- Job: one of six flexible wipers on a robot vacuum's brush roller; they flick crumbs off hard floors into the suction mouth.
- Datum: the roller's axis and the middle of its length, in mm.
- Seat: a straight groove in a core of radius 8.5, 1.5 wide at its floor; in four of the six, one flank leans open. Its floor is 6 from the axis. It runs from the middle to 66 out, slanting 3.8° so that two wipers form a shallow V.
- Floor: 19 below the axis.
- A fixed bar, 2.4 wide, crosses the mouth at the roller's middle and reaches within 11 of the axis. The wipers must pass on either side of it.
- Tunnel round the roller: about 20.6 from the axis.
- Speed 1,300 rpm, with grit, hair and damp.
- 600,000 a year.

A straight groove takes a flat strip, so each wiper is a plain rectangle of 1.5 rubber sheet, 63 × 12.9. It is die-cut with little waste and glued into its groove. With no handed ends, one shape fills all six places.

The height comes from the floor. The blade slants across the roller, so its edge lies 18.9 to 19.1 from the axis and just grazes a hard floor 19 away. It strikes crumbs without being dragged flat, which would cost torque and wear the edge. Of its height, about 2.5 is glued into the core and 10.4 is free to bend over larger dirt.

The length comes from the bar. The blade starts 2.7 from the middle, which leaves 1.5 beside the bar, and stops just inside the groove's outer end.

At 1,300 rpm the edge moves at 136 rad/s × 0.0189 m = 2.6 m/s.

The part in build123d (millimetres):

```python
"""Roller blade, drawn flat. The origin is at its inner end on the groove's floor, 2.7 along the groove from the roller's middle and 6 from the axis; x runs outward along the groove, y away from the axis, and z = 0 is mid-thickness."""

from build123d import *

DRAFT = 1
ROLLER_D = 40
GROOVE_Z = 6
ROW_END = 66
ADD = Mode.ADD


def patch(x0, x1, y0, y1, r=0, more=0):
    with BuildSketch() as sketch:
        with Locations(((x0 + x1) / 2, (y0 + y1) / 2)):
            size = abs(x1 - x0) + 2 * more, abs(y1 - y0) + 2 * more
            RectangleRounded(*size, r) if r else Rectangle(*size)
    return sketch.sketch


def rise(sketch, start, end, draft=DRAFT, mode=ADD, plane=Plane.XY):
    """Extrudes a sketch from one level of a plane to another; with draft it narrows toward the end."""
    faces = [f if f.normal_at().Z > 0 else -f for f in sketch.faces()]
    solids = extrude(faces, abs(end - start), dir=(0, 0, 1), taper=draft, mode=Mode.PRIVATE).solids()
    add([plane.offset(start) * (s if end > start else s.mirror(Plane.XY)) for s in solids], mode=mode)


BLADE_T = 1.5

with BuildPart() as blade:
    rise(patch(0, ROW_END - 3, 0, ROLLER_D / 2 - 1.1 - GROOVE_Z), -BLADE_T / 2, BLADE_T / 2, 0)

result = blade.part
```
